- Ring through which a rubber gasket strand runs on its way from a floor reel to a machine's head.
- The strand's section fits in 8 x 7.5 mm. It arrives steeply from below, leaves almost level, and sways sideways.
- Datum: the ring's centre. A 12 mm round stainless post meets it radially and ends 12 mm from the centre.
- On one side of the machine the post comes from below, on the other from the side; one design should serve both.
- Pull up to 100 N if the strand snags.
- The rubber runs at up to 0.7 m/s and must not be cut or stained.
- 50 a year.

The strand's section is 11 mm across its corners. A 22 mm bore gives it twice that, so it can sway and turn without jamming.

The post's end fixes the wall. It stops 12 mm from the centre, so with an 11 mm bore radius its tip stays 1 mm short of the strand. An outside diameter of 36 mm then leaves a 7 mm wall that takes 6 mm of the post, enough to hold it square for welding. The post stands in a flat-bottomed 12.1 mm seat, 6 mm deep, which leaves 1 mm of wall over its tip. A hole right through would open into the bore with a sharp rim, right under the strand where the post comes from below, and cut the rubber. The single seat suits either side of the machine, since the ring can be turned on its axis.

I turn it from 304 bar, which welds to the post and leaves no rust on the rubber. It is 16 mm wide, so 2 mm of metal remain on each side of the seat.

The bore's two mouths have a polished 2 mm radius, because the strand bends over them and chamfers would leave corners that can cut it. The outer edges, which the strand doesn't run over, have 1 mm chamfers.

CAD program (FreeCAD, mm):

```python
"""Strand eye."""

import FreeCAD as App
import Part
from FreeCAD import Vector

STRAND_POST = 12
EYE_D = 36
EYE_BORE = 22
EYE_W = 16
EYE_SEAT = 6  # depth of the post's seat
EYE_MOUTH = 2  # radius of the bore's mouths
X = Vector(1, 0, 0)
Z = Vector(0, 0, 1)


def bore(shape, d, start, way, length):
    return shape.cut(Part.makeCylinder(d / 2, length, start, way))


def circles(shape, radius):
    return [e for e in shape.Edges if isinstance(e.Curve, Part.Circle) and abs(e.Curve.Radius - radius) < 1e-4]


eye = Part.makeCylinder(EYE_D / 2, EYE_W, Vector(0, 0, -EYE_W / 2), Z)
eye = eye.makeChamfer(1, circles(eye, EYE_D / 2))
eye = bore(eye, EYE_BORE, Vector(0, 0, -EYE_W / 2), Z, EYE_W)
eye = eye.makeFillet(EYE_MOUTH, circles(eye, EYE_BORE / 2))  # both mouths, polished
eye = bore(eye, STRAND_POST + 0.1, Vector(EYE_D / 2 - EYE_SEAT, 0, 0), X, EYE_D)  # flat-bottomed, stops short of the bore

result = eye
Part.show(result)
```
